A 9 mm wide HTD 5M belt from a flanged 28-tooth motor pulley has to drive the hollow input shaft of a robot's base reducer, 1.25 times slower than the motor. The shaft's end is 41.96 mm across with a 29 mm bore and six M3 threads, 5 mm deep, on a 35.5 mm circle; a fixed-length cable tube, 27.4 mm across, passes through the bore and ends 14.5 mm beyond the shaft, and the leads that leave it mustn't touch anything that spins. The shaft takes up to 1.7 N m at about 3,100 rpm, the belt is slipped on from the side, and 100 are made a year.

The ratio gives 28 × 1.25 = 35 teeth, or 54.6 mm over the tips. The belt pulls with 1.7 / 0.0279 = 61 N, which 6061 carries easily; anodising protects the teeth from wear.

The pulley is 13 mm wide, so the 9 mm belt can wander 2 mm either way. It has no flanges: the belt must slide on from the side, and the motor's pulley already guides it.

A 42 mm pilot 2 mm deep centres it on the shaft. Six M3 screws pass through a 4 mm web, and their heads sit in a 43 mm recess. The pulley reaches 11 mm past the shaft's end, so the cable tube still stands out 3.5 mm and keeps the leads off it. The 29 mm bore clears the tube by 0.8 mm all round.

It is milled from plate. The round grooves are drilled and their tips rounded in the same set-up as the pilot, so no gear cutter is needed.

CAD program (CadQuery, mm):

```python
"""J1 pulley."""

import math
import cadquery as cq

CLEARANCE = {3: 3.4, 4: 4.5, 5: 5.5, 6: 6.6, 8: 9, 10: 11}
LEAD = 0.5  # lead-in chamfer of bores and spigots


def bore(d, depth):
    """A seat with its lead-in."""
    return (
        cq.Workplane("XZ")
        .polyline([(0, 0), (d / 2 + LEAD, 0), (d / 2, -LEAD), (d / 2, -depth), (0, -depth)])
        .close()
        .revolve(360, (0, 0, 0), (0, 1, 0))
    )


# Strain wave unit with a hollow input
UNIT_BORE = 29
IN_D, IN_PCD = 42, 35.5
IN_COUNT, IN_SCREW = 6, 3

# Belt and its grooves
PITCH, DRIVEN = 5, 35
PITCH_TO_TIP = 0.57
GROOVE_WIDTH, GROOVE_DEPTH = 3.2, 2.2
HTD_TIP = 0.5  # radius between a groove and the tips
TIPS = DRIVEN * PITCH / (2 * math.pi) - PITCH_TO_TIP

PULLEY_WIDTH, PULLEY_PILOT, PULLEY_WEB = 13, 2, 4


def toothed():
    return (
        cq.Sketch()
        .circle(TIPS)
        .parray(TIPS - GROOVE_DEPTH + GROOVE_WIDTH / 2, 0, 360, DRIVEN)
        .circle(GROOVE_WIDTH / 2, mode="s")
        .reset()
        .vertices()
        .fillet(HTD_TIP)
        .reset()
    )


def make_j1_pulley():
    pilot = bore(IN_D, PULLEY_PILOT).translate((0, 0, PULLEY_WIDTH / 2))
    recess = (
        bore(IN_D + 1, PULLEY_WIDTH - PULLEY_PILOT - PULLEY_WEB)
        .rotate((0, 0, 0), (1, 0, 0), 180)
        .translate((0, 0, -PULLEY_WIDTH / 2))
    )
    return (
        cq.Workplane("XY", origin=(0, 0, -PULLEY_WIDTH / 2))
        .placeSketch(toothed())
        .extrude(PULLEY_WIDTH)
        .cut(pilot)
        .cut(recess)
        .faces(">Z")
        .workplane(origin=(0, 0, 0))
        .hole(UNIT_BORE)
        .faces(">Z")
        .workplane(origin=(0, 0, 0))
        .polarArray(IN_PCD / 2, 0, 360, IN_COUNT)
        .hole(CLEARANCE[IN_SCREW])
    )


result = make_j1_pulley()
```
